Design the outer skin of a laboratory infusion pump's control panel, 1,200 a year, through which wet-gloved fingers press 20 snap domes (3 N, 0.3 mm travel); it is splashed and wiped with 70% ethanol at 4 to 40 °C. It lies on clear sealing film 0.5 mm deep in a recess, from x -113.3 to 113.3 and y -34.3 (bottom) to 34.1 mm. The film is open round the keys, where dome tips stand 0.45 mm above it at x 67.5, 83.5, 99.5 with y ±7, ±21; x -95.5, -74.5, -53.5 with y -20.5; x -74.5 with y -6, 7, 20; and x -91, -58 with y 7, while lamps shine at (-105.5, 24) and x -104, -83, -62 with y -16.5, and a display shows through a 91 x 50 mm opening centred on (6.5, 0), whose edges must be hidden.

Gloved fingers need keys that they can feel, and 3 N domes need a skin that bends easily. I use 0.26 mm polycarbonate film, embossed hot over a form and then routed. Bending stiffness grows with the cube of thickness, so film twice as thick would be eight times as stiff.

Each key is a pillow raised 0.45 mm, so its underside just meets the dome's tip. Flat film would rest on the tips and load the domes all the time. The flanks slope at 45 degrees to release from the form. Neighbouring keys stay at least 2.5 mm apart.

The sheet is 226 x 68 mm, which leaves 0.3 mm at the left, right and bottom of the recess and 0.1 mm at the top. Its edge lies below the panel's face, so a cloth doesn't catch it. The 89 x 48 mm window covers the opening's edge by 1 mm all round. Four 2 mm holes show the lamps, and the film beneath keeps them and the window closed. Whether ethanol cracks the embossed flanks has to be tested.

The part in FreeCAD (millimetres):

```python
"""Overlay."""

import FreeCAD as App
import Part
from FreeCAD import Vector

PAD_W = 226
PAD_H = 68
FILM_T = 0.26
EMBOSS = 0.45
WINDOW_X = 6.5
WINDOW_W = 89
WINDOW_H = 48
CROSS_X, CROSS_Y, RUN_Y, RUN_PITCH, DIGITS_X = -74.5, 7, -20.5, 21, 83.5
ARROWS_APART, DIGITS_APART = (16.5, 13), (16, 14)
RUN_KEYS = [(CROSS_X + i * RUN_PITCH, RUN_Y, 14, 7.5) for i in (-1, 0, 1)]  # x, y, width, height
ARROW_KEYS = [(CROSS_X + ARROWS_APART[0] * i, CROSS_Y + ARROWS_APART[1] * j, 9.5, 9.5) for i, j in ((0, 1), (-1, 0), (1, 0), (0, -1))]
DIGIT_KEYS = [(DIGITS_X + DIGITS_APART[0] * i, DIGITS_APART[1] * j, 13.5, 9) for j in (1.5, 0.5, -0.5, -1.5) for i in (-1, 0, 1)]
KEYS = [*RUN_KEYS, *ARROW_KEYS, (CROSS_X, CROSS_Y, 11.5, 11.5), *DIGIT_KEYS]
LAMPS, LAMP_D = [(-105.5, 24), *[(x - 8.5, y + 4) for x, y, _, _ in RUN_KEYS]], 2  # the seal film closes these holes


def pillow(w, h):
    """One embossed key, round or slot-shaped, standing on the origin."""
    r = h / 2
    if w <= h:
        return Part.makeCone(r, r - EMBOSS, EMBOSS)
    a = (w - h) / 2
    up = Vector(0, 0, 1)
    half = Part.makeCone(r, r - EMBOSS, EMBOSS, Vector(0, 0, 0), up, 180)
    right = half.rotated(Vector(0, 0, 0), up, -90).translated(Vector(a, 0, 0))
    left = half.rotated(Vector(0, 0, 0), up, 90).translated(Vector(-a, 0, 0))
    section = Part.makePolygon([
        Vector(-a, -r, 0),
        Vector(-a, r, 0),
        Vector(-a, r - EMBOSS, EMBOSS),
        Vector(-a, -r + EMBOSS, EMBOSS),
        Vector(-a, -r, 0),
    ])
    middle = Part.Face(section).extrude(Vector(2 * a, 0, 0))
    return middle.fuse([left, right]).removeSplitter()


def pillows(level):
    """The embossed keys, standing on that level."""
    return [pillow(w, h).translated(Vector(x, y, level)) for x, y, w, h in KEYS]


film = Part.makeBox(PAD_W, PAD_H, FILM_T, Vector(-PAD_W / 2, -PAD_H / 2, 0))
window = Part.makeBox(WINDOW_W, WINDOW_H, FILM_T, Vector(WINDOW_X - WINDOW_W / 2, -WINDOW_H / 2, 0))
window = window.makeFillet(2, [e for e in window.Edges if e.BoundBox.ZLength > FILM_T / 2])
lamps = [Part.makeCylinder(LAMP_D / 2, FILM_T, Vector(x, y, 0)) for x, y in LAMPS]
film = film.cut([window, *lamps])

result = film.fuse(pillows(FILM_T)).removeSplitter()
result = result.cut(pillows(0)).removeSplitter()
Part.show(result)
```
